- Removable rear panel of a sheet enclosure. It closes the space round a water cooler and carries the door to a wire spool above it.
- Datum: middle of the enclosure on the deck, seen in x and z. The panel's outer face is flush with the roof's rear edge.
- Sides: outer faces at x = ±141.5, with M4 nuts in their lips at (±125.5, 40), (±125.5, 229) and (-125.5, 545). The roof's underside is at z = 568.
- Cooler: 225 mm wide and 205 mm high from the deck, centred; it stands out through the panel.
- Spool: 300 mm across, centred at z = 405, and taken out to the rear.
- Door: 1.2 kg, on two weld-on hinges with their axis at x = -114, at z = 300 and 490.
- Welding wire leaves through a 24 mm grommet at (-70, 228).
- 150 a year.

The cooler and the spool take most of the rear, so the panel is what remains round them: two legs, a bar across and one tall stile. It is 1.9 mm DC01, laser-cut flat.

The legs stand 2 mm clear of the cooler on each side, and the bar 2 mm above it. The panel therefore comes off over the cooler while that stays connected. The bar runs from z = 207 to 250, just high enough for the wire's grommet.

Above it the opening is 318 mm high, for a 300 mm spool. Only the hinge side has a stile, 26 mm wide. On the other side the door shuts on the enclosure's own lip, so no second stile is needed.

The door's weight pulls on the hinges with some 8 N, so the stile is held by one screw near its top. The top edge clears the roof by 0.5 mm.

The model, in build123d:

```python
"""Tall back."""

import math
from collections import defaultdict, namedtuple
from build123d import *

SHEET = 1.9
CLEARANCE = {3: 3.4, 4: 4.5, 5: 5.5, 6: 6.6, 8: 9, 10: 11, 12: 13.5, 16: 17.5, 24: 26}
GROOVE_W, GROOVE_DEPTH = 3.2, 1.5  # squeezes a 2 mm O-ring by a quarter
LEAD_IN = 0.6  # chamfer at the mouth of every seat
EDGE_BREAK = 0.3  # on the cut edges of panels and plates that are too big to tumble, and are dressed by hand before coating
REAMER_ROOM = 0.55  # a drill goes so much deeper than the reamer after it


def grid(across, along):
    return [(a, b) for a in across for b in along]


def both(size, centre=0):
    return (centre - size, centre + size)


TALL_W = 283
TALL_H = 570
TALL_BACK_SCREWS = grid(both(TALL_W / 2 - 16), (40, 229)) + [(16 - TALL_W / 2, 545)]
COOLER = (225, 400, 205)
SPOOL_HINGE = -114
SPOOL_SILL = 250
DOOR_GAP = 3
CUT = Mode.SUBTRACT
X, Y, Z = Vector(1, 0, 0), Vector(0, 1, 0), Vector(0, 0, 1)
AXES = {"X": (X, Y, Z), "Y": (Y, X, Z), "Z": (Z, X, Y)}
SKETCH_PLANE = {"X": Plane.YZ, "Y": Plane.XZ, "Z": Plane.XY}


def sign(way):
    return 1 if way[0] == "+" else -1


def spot(way, level, at=(0, 0)):
    """The plane at a place on a face, with its z out of the face."""
    normal, u, v = AXES[way[1]]
    return Plane(normal * level + u * at[0] + v * at[1], x_dir=u, z_dir=normal * sign(way))


def outline(*corners):
    """A polygon through corners (a, b), or (a, b, radius) where one is rounded."""
    points, runs = [Vector(c[0], c[1]) for c in corners], []
    for k, corner in enumerate(corners):
        here = points[k]
        if len(corner) == 2:
            runs.append([here])
            continue
        back, on = (points[k - 1] - here).normalized(), (points[(k + 1) % len(points)] - here).normalized()
        half, radius = math.radians(back.get_angle(on)) / 2, corner[2]
        leg = radius / math.tan(half)
        runs.append([here + back * leg, here + (back + on).normalized() * (radius / math.sin(half) - radius), here + on * leg])
    return joined(runs)


def joined(runs):
    """The face inside a row of points and three-point arcs, with straight lines between them."""
    edges = []
    for run, following in zip(runs, runs[1:] + runs[:1]):
        if len(run) == 3:
            edges.append(Edge.make_three_point_arc(*run))
        if (following[0] - run[-1]).length > 1e-6:
            edges.append(Edge.make_line(run[-1], following[0]))
    return Face(Wire(edges))


def rectangle(across, along, radius=0):
    corners = [(across[0], along[0]), (across[1], along[0]), (across[1], along[1]), (across[0], along[1])]
    return outline(*[(*c, radius) if radius else c for c in corners])


def disc(d, at=(0, 0)):
    return Face(Wire.make_circle(d / 2, Plane((*at, 0))))


def placed(axis, level, sketch):
    return (SKETCH_PLANE[axis] * sketch).moved(Location(AXES[axis][0] * level))


def prism(axis, sketch, low, high, mode=Mode.ADD):
    """Extrudes a sketch, or a list of them, along an axis."""
    extrude([placed(axis, low, s) for s in (sketch if isinstance(sketch, list) else [sketch])], amount=high - low, dir=AXES[axis][0], mode=mode)


def sleeve(bore, d, low, high):
    return [(bore / 2, low), (d / 2, low), (d / 2, high), (bore / 2, high)]


Seat = namedtuple("Seat", "way floor at d height mouth", defaults=(None,))  # mouth: the level at which a fit has its lead-in
Chamfer = namedtuple("Chamfer", "way level at d")  # the lead-in of a bore that is cut from its other end
Groove = namedtuple("Groove", "way level at bore")  # for an O-ring of that bore, in a face
Flat = namedtuple("Flat", "way floor across along height radius", defaults=(10,))


def drill_of(holes):
    """The drill's diameter, and how deep its full diameter goes."""
    if holes.pitch:
        return round(holes.d - holes.pitch + 0.01, 1), holes.depth + 2 * holes.pitch
    return (round(holes.d - (0.2 if holes.d <= 13 else 0.5), 1), holes.depth + REAMER_ROOM) if holes.reamed else (holes.d, holes.depth)


def machine(features):
    """Cuts holes, seats and flats into the piece that is being built."""
    for f in features:
        if isinstance(f, Flat):
            prism(f.way[1], rectangle(f.across, f.along, f.radius), *sorted((f.floor, f.floor + f.height * sign(f.way))), CUT)
            continue
        r = f.bore / 2 + 1 if isinstance(f, Groove) else f.d / 2
        if isinstance(f, Groove):
            level, profile = f.level, sleeve(2 * r - GROOVE_W, 2 * r + GROOVE_W, -GROOVE_DEPTH, 0)
        elif isinstance(f, Chamfer):
            level, profile = f.level, [(0, 0), (r + LEAD_IN, 0), (r - LEAD_IN, -2 * LEAD_IN), (0, -2 * LEAD_IN)]
        elif isinstance(f, Seat):
            level, profile = f.floor, [(0, 0), (r, 0), (r, f.height), (0, f.height)]
            if f.mouth is not None:
                deep = abs(f.mouth - f.floor)
                profile = [(0, 0), (r, 0), (r, deep - LEAD_IN), (r + LEAD_IN, deep), (0, deep)]
        else:
            level, (drill, deep) = f.level, drill_of(f)
            mouth = [(f.sink / 2, 0), (r, r - f.sink / 2)] if f.sink else [(r, 0)]
            step = [(drill / 2, -f.depth), (drill / 2, -deep)] if deep > f.depth else []
            profile = [(0, 0), *mouth, (r, -f.depth), *step, (0, -deep - 0.3 * drill)]
        cutter = Solid.revolve(Plane.XZ * outline(*profile), 360, Axis.Z)
        with Locations(*[spot(f.way, level, p).location for p in f.at]):
            add(cutter, mode=CUT)


def plate(axis, sketch, low, high, features=(), openings=()):
    """A flat piece: its outline, its openings, and what is machined in it."""
    with BuildPart() as part:
        prism(axis, sketch, low, high)
        if openings:
            prism(axis, list(openings), low, high, CUT)
        machine(features)
    return part.part


def discs(d, places):
    return [disc(d, p) for p in places]


TALL_GROMMET = (-70, 228)
BACK_TOP = TALL_H - SHEET - 0.5


def tall_back_blank():
    """Straddles the cooler, and carries the spool's door on its one tall stile.."""
    half, inner, over, stile = TALL_W / 2, COOLER[0] / 2 + 2, COOLER[2] + 2, SPOOL_HINGE - DOOR_GAP / 2
    line = outline((-half, 0), (-inner, 0), (-inner, over, 3), (inner, over, 3), (inner, 0), (half, 0), (half, SPOOL_SILL), (stile, SPOOL_SILL, 2), (stile, BACK_TOP), (-half, BACK_TOP))
    return plate("Y", line, 0, SHEET, openings=[*discs(CLEARANCE[4], TALL_BACK_SCREWS), disc(24, TALL_GROMMET)])


blank = tall_back_blank()
thickness = SHEET
size = EDGE_BREAK

with BuildPart() as part:
    add(blank)
    normals = defaultdict(list)
    for face in part.faces():
        for edge in face.edges():
            normals[edge].append(face.normal_at(edge @ 0.5))
    chamfer([edge for edge, (a, *b) in normals.items() if b and abs(a.dot(b[0])) < 0.1 and not edge.is_closed and abs(edge.length - thickness) > 0.01], size)

result = part.part
```
